Sheets for the stator core of an eight-pole servo motor running at 5,000 rpm. Stacked about 30 mm long, they carry twelve coils, one on each tooth. About 43,000 sheets are needed a year for 500 motors.

Centre the sizes on the shaft; angles are anticlockwise seen from the rear.

- Rotor: magnets 74 mm across, 74.6 over their band.
- Housing ring: 132 mm steel bore, fitted hot; it alone holds the core against 5.73 N m.
- Four M5 tie bolts at radius 62, at 45° and every 90°, and 4 mm dowels at radius 62, 255°, must pass through the core's edge.
- Each coil: 32 turns of 1.0 mm wire behind 0.95 mm of insulation and play. Teeth stand at 15° and every 30°.
- Flux: about 0.38 mWb a tooth.
- The sheets must be joined into one core without anything standing past the rim.

Eight poles at 5,000 rpm give 333 Hz, so eddy currents call for thin sheet: M270-35A, 0.35 mm. The quantity pays for a progressive die, and every feature is a plain pierced outline.

A 10 mm tooth over 30.1 mm of stack carries 0.38 mWb at 1.26 T. Slots have parallel tooth flanks, 1.4 mm corners and a 3 mm mouth. The 76 mm bore leaves 1.0 mm to the magnets and 0.7 mm to their band.

The bolts pass through 6 mm notches behind four teeth, where 7.0 mm of iron remains to the slot's rounded corner; half a tooth's flux needs 5. A 4.3 mm notch guides the dowels.

The outside is 132.08 mm, so the heated ring shrinks on tightly. Four 3 mm round grooves in the rim take the weld seams below the surface.

CAD program (CadQuery, mm):

```python
"""Lamination."""

import math
import cadquery as cq

SHRINK = 0.08  # on a large seat whose mate is heated
DOWEL = (4, 30)
BOLT_R = 62
CORNERS = (45, 135, 225, 315)  # of the tie bolts
DOWEL_ANGLE = 255
DOWEL_PLAY = 0.3
STATOR_D = 132
LAMINATION_T = 0.35
TEETH, STATOR_BORE = 12, 76
TOOTH_W, TOOTH_SHOE, TOOTH_ROOT = 10, 40.5, 54  # the last two along the tooth, from the axis
SLOT_MOUTH, SLOT_LIP, SLOT_CORNER_R = 3, 39.3, 1.4
NOTCH_W, WELD_GROOVE_D, WELD_ANGLES = 6, 3, (15, 105, 195, 285)


def polar(radius, angle):
    return radius * math.cos(math.radians(angle)), radius * math.sin(math.radians(angle))


def circle_of(radius, angles):
    return [polar(radius, angle) for angle in angles]


def slot_half():
    """One flank of a stator slot that lies along x, from its mouth to its bottom."""
    half_pitch = math.radians(180 / TEETH)

    def on_tooth(along, across):
        return (
            along * math.cos(half_pitch) + across * math.sin(half_pitch),
            along * math.sin(half_pitch) - across * math.cos(half_pitch),
        )

    shoe = on_tooth(TOOTH_SHOE, TOOTH_W / 2)
    root = on_tooth(TOOTH_ROOT, TOOTH_W / 2)
    bottom = TOOTH_ROOT / math.cos(half_pitch)
    return [(SLOT_LIP, SLOT_MOUTH / 2), shoe, root, (bottom, 0)]


def slot_points():
    """The whole slot; it runs out into the bore."""
    flank = [(STATOR_BORE / 2 - 2, SLOT_MOUTH / 2), *slot_half()]
    return [(x, -y) for x, y in flank] + flank[-2::-1]


def beside_tooth(edge):
    """The slot's corners on a tooth's flank, which are rounded."""
    return abs(edge.Center().y) > SLOT_MOUTH


slot = (
    cq.Workplane("XY")
    .polyline(slot_points())
    .close()
    .extrude(LAMINATION_T)
    .edges("|Z")
    .filter(beside_tooth)
    .fillet(SLOT_CORNER_R)
)

lamination = (
    cq.Workplane("XY")
    .circle((STATOR_D + SHRINK) / 2)
    .circle(STATOR_BORE / 2)
    .extrude(LAMINATION_T)
)
for i in range(TEETH):
    lamination = lamination.cut(slot.rotate((0, 0, 0), (0, 0, 1), i * 360 / TEETH))

result = (
    lamination
    # for the tie bolts
    .polarArray(BOLT_R + NOTCH_W / 2, CORNERS[0], 360, len(CORNERS))
    .slot2D(2 * NOTCH_W, NOTCH_W)
    .cutBlind(LAMINATION_T)
    # for the dowels
    .polarArray(BOLT_R + NOTCH_W / 2, DOWEL_ANGLE, 360, 1)
    .slot2D(NOTCH_W + DOWEL[0] + DOWEL_PLAY, DOWEL[0] + DOWEL_PLAY)
    .cutBlind(LAMINATION_T)
    # the seams lie below the rim
    .pushPoints(circle_of(STATOR_D / 2, WELD_ANGLES))
    .circle(WELD_GROOVE_D / 2)
    .cutBlind(LAMINATION_T)
)
```
